Two of a carriage's four guide rollers must be set against their shaft to take out play, then stay put. This part carries one of them. Datum: the roller's mid-height, z up.

- Roller: bore 12 mm, inner ring 20 mm long and 20 mm outside. It must shift at least 0.8 mm either way across the travel.
- Carriage: a 45 H7 pocket, open below at z -16 and with its roof at z 10. Above the roof is a 10 H7 seat to z 19, then an M6 thread.
- An M6 x 45 button-head screw comes from below; its head must not stand out.
- Load: 1,950 N across, 500 N along the axis.
- Set from below with hand tools, in a dusty hall.
- 240 a year.

To shift the roller, its journal lies 0.9 mm off the axis of the rest. Turning the part moves the roller 0.9 mm either way.

The axle is held on both sides of the roller, not from one end only. A head of 45 mm bears in the pocket and also closes it from below. A 10 mm spigot bears in the seat above. A cone between journal and spigot leads the roller on.

The M6 screw goes through the middle. It clamps the roller's inner ring between the pocket's roof and a 19 mm boss on the head, which removes end play and locks the setting. Two 4 mm holes, 30 mm apart, take a pin spanner that holds the axle while the screw is tightened. The screw's head sinks 3.4 mm.

303 stainless turns cleanly and needs no coating, which would upset the fits. The journal is turned on a second centre.

The model, in OpenSCAD:

```openscad
// Eccentric axle.

$fn = 96;
eps = 0.01;

DRILL_POINT = 140;
LEAD_IN = 0.5;
CARRIAGE_BOTTOM = -16;
ROLLER_RING_W = 20;
ROLLER_BORE = 12;
POCKET_D = 45;
AXLE_HEAD_T = 4.5;
AXLE_BOSS_D = 19;
SPIGOT_D = 10;
AXLE_TOP = 18;
ECCENTRIC = 0.9;
AXLE_PLAY = 0.02;
M6_HOLE = 6.6;
AXLE_RECESS_D = 11;
AXLE_RECESS = 3.4;
// a pin spanner turns and holds the eccentric
SPANNER_D = 4;
SPANNER_PITCH = 30;
SPANNER_DEPTH = 2.5;

function point_length(d) = d / 2 / tan(DRILL_POINT / 2);

head = (POCKET_D - AXLE_PLAY) / 2;
journal = (ROLLER_BORE - AXLE_PLAY) / 2;
spigot = (SPIGOT_D - AXLE_PLAY) / 2;
half = ROLLER_RING_W / 2;
boss = AXLE_BOSS_D / 2;
head_top = CARRIAGE_BOTTOM + AXLE_HEAD_T;

// A solid of revolution about z from corners [radius, z].
module turned(profile) {
    rotate_extrude() polygon(profile);
}

module journal_and_spigot() {
    intersection() {
        turned([
            [0, -half - eps], [boss, -half - eps],
            [boss, half - boss + spigot], [spigot, half],
            [spigot, AXLE_TOP - LEAD_IN], [spigot - LEAD_IN, AXLE_TOP],
            [0, AXLE_TOP]
        ]);
        // the journal; the cone above it leads the roller on
        translate([ECCENTRIC, 0, -half - 2 * eps])
            cylinder(r = journal, h = AXLE_TOP + half + 3 * eps);
    }
}

module axle_head() {
    turned([
        [0, CARRIAGE_BOTTOM], [head - LEAD_IN, CARRIAGE_BOTTOM],
        [head, CARRIAGE_BOTTOM + LEAD_IN], [head, head_top - LEAD_IN],
        [head - LEAD_IN, head_top], [boss, head_top],
        [boss, -half], [0, -half]
    ]);
}

module screw_hole() {
    translate([0, 0, CARRIAGE_BOTTOM - eps]) {
        cylinder(d = M6_HOLE, h = AXLE_TOP - CARRIAGE_BOTTOM + 2 * eps);
        cylinder(d = AXLE_RECESS_D, h = AXLE_RECESS + eps);
    }
}

module spanner_hole() {
    floor_z = CARRIAGE_BOTTOM + SPANNER_DEPTH;
    turned([
        [0, CARRIAGE_BOTTOM - eps], [SPANNER_D / 2, CARRIAGE_BOTTOM - eps],
        [SPANNER_D / 2, floor_z], [0, floor_z + point_length(SPANNER_D)]
    ]);
}

difference() {
    union() {
        journal_and_spigot();
        axle_head();
    }
    screw_hole();
    for (x = [-1, 1] * SPANNER_PITCH / 2)
        translate([x, 0, 0]) spanner_hole();
}
```
